- Open holder for two AA cells (up to 14.5 x 50.5 mm), side by side and opposed, with a knife switch on its front wall.
- Datum: underside, middle of the front edge.
- Rivets, 2.5 mm, through both end walls, 7.5 mm each side of centre and 8.15 mm up. They grip 1.2 mm of wall.
- Inside, the end walls are 55.1 mm apart for contacts, springs and cells.
- Blade, inside the front wall: 5 mm wide, 0.3 mm thick, reaching 30 mm from the centre of the left front rivet (left and right as seen from inside the tray). It stops at 25° and 160° from the right and needs a click when shut. A rib hollow, 1 mm wide at its floor, faces the wall. Finger load: 10 N at the tip.
- Jaw on the right front rivet: a foot 4.4 mm below it, sloped 25°, and an upright flank 3.5 mm outside it. It must not turn.
- Taped to a strip that ends at 54.5 mm; two 1 mm leads drop behind it.
- 50,000 a year.

Clips, stops and rivet seats in one cheap piece call for injection moulding. ABS is stiff, and its clips can flex as the cells snap in.

The tray is 58 x 32 x 15.5 mm. The side walls stop at the cells' centre line, and four lips curve 52° over the cells. Windows in the floor let the mould form the lips from below.

The front wall is 1.7 mm thick, dished from outside to 1.2 mm at the rivets, so they grip the same wall at both ends. It also has an upright slot between them.

Two ribs, 1 mm proud, stop the blade. One also flanks the jaw, whose foot stands on a sloped ledge. A pip 0.25 mm high, 12.5 mm from the pivot, clicks into the blade's rib. At 160° the stop ends 8 mm from the pivot and takes 10 × 30 / 8 = 38 N, which needs a test.

The 1.3 mm lead holes are at 55.7 mm, clear of the strip.

The part in FreeCAD (millimetres):

```python
"""Tray."""

import FreeCAD as App
import Part
from FreeCAD import Vector
from math import cos, radians, sin, tan

DRAFT = 0.5
ROOM_FILLET = 0.4
TRAY_L = 58
TRAY_W = 32
TRAY_H = 15.5
TRAY_R = 6
TRAY_FLOOR, TRAY_WALL, FRONT_WALL, TRAY_EDGE = 1, 1.2, 1.7, 0.5
REAR_WALL = TRAY_L - TRAY_WALL
CELL_D = 14.3
CELL_PITCH = 15
CELL_Z = TRAY_FLOOR + CELL_D / 2
CLIP_R = TRAY_W / 2 - TRAY_WALL - CELL_PITCH / 2
CLIP_PITCH, CLIP_BASE, CLIP_TOP, CLIP_H, CLIP_CORNER, CLIP_ROOT = 33, 16, 12, 6.2, 2, 1
CLIP_WRAP = 52  # cells of 14 to 14.5 snap 0.4 to 1.4 past the lips
SHUT_OFF = 3  # degrees, on the windows under the clips, where the mould's halves shut on each other
RIDGE_L, RIDGE_W, RIDGE_H = 40, 1, 5  # between the cells
DISH_D, DISH_SLOPE, SLOT_W, SLOT_H = 8.5, 30, 1.4, 8
EYELET_HOLE = 2.6
BLADE_W = 5
RIB_W = 1
BLADE_SHUT, BLADE_BACK, STOP_W, BACK_STOP_W, STOP_L = 25, 160, 1.2, 3.4, 1
DETENT_AT, DETENT_H = 12.5, 0.25  # from the blade's pivot, and proud of the wall; 2 to 3 N at the tip pass it
JAW_D, JAW_FOOT, JAW_PLAY, LEDGE_L = 7, 4.4, 0.05, 0.6
STOP_Y = (CELL_PITCH + JAW_D) / 2 + JAW_PLAY
LEAD_HOLE, LEAD_HOLE_X = 1.3, 55.7  # through the tray's floor
SLOPE = tan(radians(DRAFT))
X_AXIS = Vector(1, 0, 0)


def polar(r, angle):
    return r * cos(radians(angle)), r * sin(radians(angle))


def end_prism(points):
    """A polygon of (y, z) points, extruded over the tray's length."""
    corners = [Vector(0, y, z) for y, z in points]
    return Part.Face(Part.makePolygon(corners + corners[:1])).extrude(Vector(TRAY_L, 0, 0))


def side_prism(points, depth):
    """A polygon of (x, z) points, extruded by depth to both sides of the tray's middle."""
    corners = [Vector(x, -depth, z) for x, z in points]
    return Part.Face(Part.makePolygon(corners + corners[:1])).extrude(Vector(0, 2 * depth, 0))


def drafted_block(x, y, length, width, height):
    """A block on the tray's floor, centred on x and y, with draft on its four sides."""
    wires = []
    for rise in (0, height):
        dx, dy = length / 2 - rise * SLOPE, width / 2 - rise * SLOPE
        z = TRAY_FLOOR + rise
        corners = [Vector(x + i * dx, y + j * dy, z) for i, j in ((-1, -1), (1, -1), (1, 1), (-1, 1))]
        wires.append(Part.makePolygon(corners + corners[:1]))
    return Part.makeLoft(wires, True, True)


CLIP_XS = [(TRAY_L + side * CLIP_PITCH) / 2 for side in (-1, 1)]
EYELETS = [(side * CELL_PITCH / 2, CELL_Z) for side in (-1, 1)]


def clip_window(x, side):
    """The room under a clip, open through the floor."""
    centre = CELL_PITCH / 2
    tip_y, tip_z = polar(CLIP_R, CLIP_WRAP)
    mid_y, mid_z = polar(CLIP_R, CLIP_WRAP / 2)
    lean = tan(radians(SHUT_OFF))
    start = x - CLIP_BASE
    tip = Vector(start, side * (centre + tip_y), CELL_Z + tip_z)
    mid = Vector(start, side * (centre + mid_y), CELL_Z + mid_z)
    foot = Vector(start, side * (centre + CLIP_R), CELL_Z)
    arc = Part.Arc(foot, mid, tip).toShape()
    lines = Part.makePolygon([
        tip,
        Vector(start, tip.y - side * lean * tip.z, 0),
        Vector(start, foot.y + side * SLOPE * CELL_Z, 0),
        foot,
    ])
    window = Part.Face(Part.Wire([arc] + lines.Edges)).extrude(Vector(2 * CLIP_BASE, 0, 0))
    low = CLIP_BASE / 2 + lean * CELL_Z
    high = low - lean * TRAY_H
    ends = side_prism([(x - low, 0), (x + low, 0), (x + high, TRAY_H), (x - high, TRAY_H)], TRAY_W)
    return window.common(ends)


def tray_clips():
    """Four lips that curve over the cells."""
    outer = CLIP_R + TRAY_WALL
    top = CELL_Z + CLIP_H
    lips = []
    for side in (1, -1):
        def point(r, angle):
            y, z = polar(r, angle)
            return Vector(0, side * (CELL_PITCH / 2 + y), CELL_Z + z)

        outside = [point(outer, angle) for angle in (0, CLIP_WRAP / 2, CLIP_WRAP)]
        inside = [point(CLIP_R, angle) for angle in (CLIP_WRAP, CLIP_WRAP / 2, 0)]
        wire = Part.Wire([
            Part.Arc(*outside).toShape(),
            Part.LineSegment(outside[-1], inside[0]).toShape(),
            Part.Arc(*inside).toShape(),
            Part.LineSegment(inside[-1], outside[0]).toShape(),
        ])
        lips.append(Part.Face(wire).extrude(Vector(TRAY_L, 0, 0)))

    outline = [(0, 0), (0, CELL_Z)]
    for x in CLIP_XS:
        outline += [(x - CLIP_BASE / 2, CELL_Z), (x - CLIP_TOP / 2, top), (x + CLIP_TOP / 2, top), (x + CLIP_BASE / 2, CELL_Z)]
    outline += [(TRAY_L, CELL_Z), (TRAY_L, 0)]
    sides = side_prism(outline, TRAY_W)
    corners = [e for e in sides.Edges if abs(e.CenterOfMass.y) < 0.01 and abs(e.CenterOfMass.z - top) < 0.01]
    sides = sides.makeFillet(CLIP_CORNER, corners)
    roots = [
        e for e in sides.Edges
        if abs(e.CenterOfMass.y) < 0.01 and abs(e.CenterOfMass.z - CELL_Z) < 0.01 and 0.01 < e.CenterOfMass.x < TRAY_L - 0.01
    ]
    sides = sides.makeFillet(CLIP_ROOT, roots)
    return [lip.common(sides) for lip in lips]


def wall_rib(y0, y1, proud, slope, eyelet, below):
    """A rib on the front wall. Its top lies in a sloped plane that passes so far below that eyelet."""
    rise = TRAY_H - TRAY_FLOOR
    rib = drafted_block(FRONT_WALL, (y0 + y1) / 2, 2 * proud, y1 - y0, rise)
    over = Part.makeBox(2 * TRAY_L, 2 * TRAY_L, TRAY_L, Vector(-TRAY_L, -TRAY_L, -below))
    over.rotate(Vector(0, 0, 0), X_AXIS, slope)
    over.translate(Vector(0, *eyelet))
    return rib.cut(over)


def wall_lean(z):
    """How far its draft takes an end wall back from the contacts at height z."""
    return (z - CELL_Z + BLADE_W / 2) * SLOPE


def detent():
    """A pip on the front wall. The open blade must climb it to close, and it then clicks into the hollow of the blade's rib."""
    y, z = (pivot + step for pivot, step in zip(EYELETS[0], polar(DETENT_AT, BLADE_SHUT)))
    base = Vector(FRONT_WALL - wall_lean(z) - DETENT_H, y, z)
    return Part.makeCone(RIB_W / 2 + 2 * DETENT_H, RIB_W / 2, 2 * DETENT_H, base, X_AXIS)


def slot():
    """The upright slot through the front wall."""
    r, reach = SLOT_W / 2, (SLOT_H - SLOT_W) / 2
    low, high = CELL_Z - reach, CELL_Z + reach
    wire = Part.Wire([
        Part.LineSegment(Vector(0, r, low), Vector(0, r, high)).toShape(),
        Part.Arc(Vector(0, r, high), Vector(0, 0, high + r), Vector(0, -r, high)).toShape(),
        Part.LineSegment(Vector(0, -r, high), Vector(0, -r, low)).toShape(),
        Part.Arc(Vector(0, -r, low), Vector(0, 0, low - r), Vector(0, r, low)).toShape(),
    ])
    return Part.Face(wire).extrude(Vector(2 * FRONT_WALL, 0, 0))


half, inner = TRAY_W / 2, TRAY_W / 2 - TRAY_WALL
below, above = CELL_Z - TRAY_FLOOR, TRAY_H - CELL_Z

side = [(half - CELL_Z * SLOPE, 0), (half, CELL_Z), (half - above * SLOPE, TRAY_H)]
tray = end_prism(side + [(-y, z) for y, z in side[::-1]])
shoulders = [e for e in tray.Edges if abs(e.CenterOfMass.x - TRAY_L / 2) < 0.01 and e.CenterOfMass.z > TRAY_H - 0.01]
tray = tray.makeFillet(TRAY_R, shoulders)
rims = [e for e in tray.Edges if abs(e.CenterOfMass.x - TRAY_L / 2) > TRAY_L / 2 - 0.01 and e.CenterOfMass.z > TRAY_FLOOR]
tray = tray.makeFillet(TRAY_EDGE, rims)

low, high = wall_lean(TRAY_FLOOR), wall_lean(TRAY_H)
between_walls = side_prism(
    [(FRONT_WALL - low, TRAY_FLOOR), (REAR_WALL + low, TRAY_FLOOR), (REAR_WALL + high, TRAY_H), (FRONT_WALL - high, TRAY_H)], half
)
side = [(inner - below * SLOPE, TRAY_FLOOR), (inner, CELL_Z), (half, CELL_Z), (half, TRAY_H)]
over_sides = end_prism(side + [(-y, z) for y, z in side[::-1]])
room = between_walls.common(over_sides).Solids[0]
floor_ends = [e for e in room.Edges if e.BoundBox.ZMax < TRAY_FLOOR + 0.01 and abs(e.CenterOfMass.x - TRAY_L / 2) > TRAY_L / 4]
tray = tray.cut(room.makeFillet(ROOM_FILLET, floor_ends))

tray = tray.fuse(tray_clips()).removeSplitter()
tray = tray.cut([clip_window(x, side) for x in CLIP_XS for side in (1, -1)])

for feature in (
    drafted_block(TRAY_L / 2, 0, RIDGE_L, RIDGE_W, RIDGE_H),
    wall_rib(STOP_Y, STOP_Y + STOP_W, STOP_L, BLADE_SHUT, EYELETS[0], BLADE_W / 2),  # stops the closed blade, and flanks the jaw
    wall_rib(CELL_Z * SLOPE - half, BACK_STOP_W - half, STOP_L, BLADE_BACK - 180, EYELETS[0], BLADE_W / 2),  # stops it when swung right back
    wall_rib(CELL_PITCH / 2 - JAW_D / 2, STOP_Y + STOP_W / 2, LEDGE_L, BLADE_SHUT, EYELETS[1], JAW_FOOT + JAW_PLAY),  # the jaw's foot stands on this ledge
    detent(),
):
    tray = tray.fuse(feature).removeSplitter()

dish_depth = FRONT_WALL - TRAY_WALL
for y, z in EYELETS:
    tray = tray.cut(Part.makeCylinder(LEAD_HOLE / 2, TRAY_FLOOR + ROOM_FILLET, Vector(LEAD_HOLE_X, y, 0)))
    tray = tray.cut(Part.makeCylinder(EYELET_HOLE / 2, TRAY_L, Vector(0, y, z), X_AXIS))
    tray = tray.cut(Part.makeCone(DISH_D / 2, DISH_D / 2 - dish_depth * tan(radians(DISH_SLOPE)), dish_depth, Vector(0, y, z), X_AXIS))
tray = tray.cut(slot())

result = tray.removeSplitter()
Part.show(result)
```
